One side rail of a rover's tilting deck, two a year. All places are from its middle, rear positive. It is carried at ±355.6 mm, where a 12 mm pin with an M8 screw enters from outboard and draws the rail against a cross tube. M5 bolts hold the pins' lugs at ±304.8 and ±406.4 mm, and 8 mm tie rods tapped M5 end in it at ±431.8 mm. On its inboard face a ram's clevis takes M5 bolts at −97.5 and −82.5 mm; the ram works with 105 N, mostly square to that face, but can push 750 N. Two panel supports stand on top, centred at −172.5 and 176.5 mm, each with 4.2 mm tapping screws 19 mm to both sides.

Fittings arrive on three faces, so a square tube suits: 25.4 mm, 1.5 mm wall, 6063-T6, sawn to 889 mm and jig-drilled.

The ram decides the strength. Between the pins its push has a bending factor of 266 × 446 / 711 = 167 mm. At 105 N the corner stress beside the clevis holes is about 25 MPa. At a full 750 N it is about 180 MPa, close to yield, so the ram's current has to be limited.

- **Pins:** 12.2 mm in the outer wall and 8.4 mm in the inner one. The pin passes the first and seats on the second.
- **Clevis and lug bolts:** 8.2 mm in one wall lets a sleeve in, so the bolts cannot crush the tube.
- **Supports:** 3.3 mm pilots in the top.

The other side holes follow a 25.4 mm pitch. Two are left out beside the clevis, where they would run into its bolts.

The model, in CadQuery:

```python
"""Rest rail."""

import cadquery as cq

PITCH = 25.4
TUBE, TUBE_WALL, TUBE_CORNER = 25.4, 1.5, 2
HALF = TUBE / 2
CLEAR = {3: 3.4, 4: 4.5, 5: 5.3, 6: 6.6, 8: 8.4, 10: 10.2, 12: 12.2}  # hole for each bolt
PILOT = {2.9: 2.3, 3.5: 2.7, 4.2: 3.3, 4.8: 3.8}  # pilot for each tapping screw
CRUSH_HOLE = 8.2
SIDES = (-1, 1)
END_X = 18 * PITCH
RAIL_LONG = 2 * END_X - TUBE
TIE_D = 8
PIN_X = 14 * PITCH
DECK_TIE_X = 17 * PITCH
LUG_BOLT = 2 * PITCH
PANEL_CHANNELS = [(-172.5, -1), (3.5, -1), (176.5, 1)]
REST_SCREW = 19
REST_X = (PANEL_CHANNELS[0][0], PANEL_CHANNELS[2][0])
CLEVIS_BOLT = 7.5
ROLL_RAM_X = -90
UP = (0, 0, 1)
NEAR = (0, -1, 0)
FAR = (0, 1, 0)
REAR = (1, 0, 0)


def grid(reach, without=()):
    return [k * PITCH for k in range(-reach, reach + 1) if all(abs(k * PITCH - x) > 9 for x in without)]


def across(xs, d=CLEAR[5]):
    return cq.Workplane("XZ").pushPoints([(x, 0) for x in xs]).circle(d / 2).extrude(HALF, both=True)


def one_wall(xs, d, side=UP):
    wall = cq.Plane(origin=tuple(HALF * v for v in side), xDir=REAR, normal=side)
    return cq.Workplane(wall).pushPoints([(x, 0) for x in xs]).circle(d / 2).extrude(-4)


def both(*xs):
    return [i * x for x in xs for i in SIDES]


REST_SCREWS = [x + i * REST_SCREW for x in REST_X for i in SIDES]
LUG_BOLTS = both(PIN_X - LUG_BOLT, PIN_X + LUG_BOLT)
roll_bolts = [ROLL_RAM_X + i * CLEVIS_BOLT for i in SIDES]

# it lies along x, about its middle; its inboard face looks toward -y, and its top toward +z
bore = (
    cq.Workplane("XY")
    .box(RAIL_LONG, TUBE - 2 * TUBE_WALL, TUBE - 2 * TUBE_WALL)
    .edges("|X")
    .fillet(TUBE_CORNER - TUBE_WALL)
)

result = (
    cq.Workplane("XY")
    .box(RAIL_LONG, TUBE, TUBE)
    .edges("|X")
    .fillet(TUBE_CORNER)
    .cut(bore)
    .cut(across(both(PIN_X), CLEAR[8]))
    .cut(across(grid(17, both(PIN_X) + roll_bolts) + roll_bolts))
    .cut(one_wall(both(PIN_X), CLEAR[12], FAR))
    .cut(one_wall(LUG_BOLTS, CRUSH_HOLE, FAR))
    .cut(one_wall(both(DECK_TIE_X), TIE_D + 0.2, NEAR))
    .cut(one_wall(roll_bolts, CRUSH_HOLE, NEAR))
    .cut(one_wall(REST_SCREWS, PILOT[4.2]))
)
```
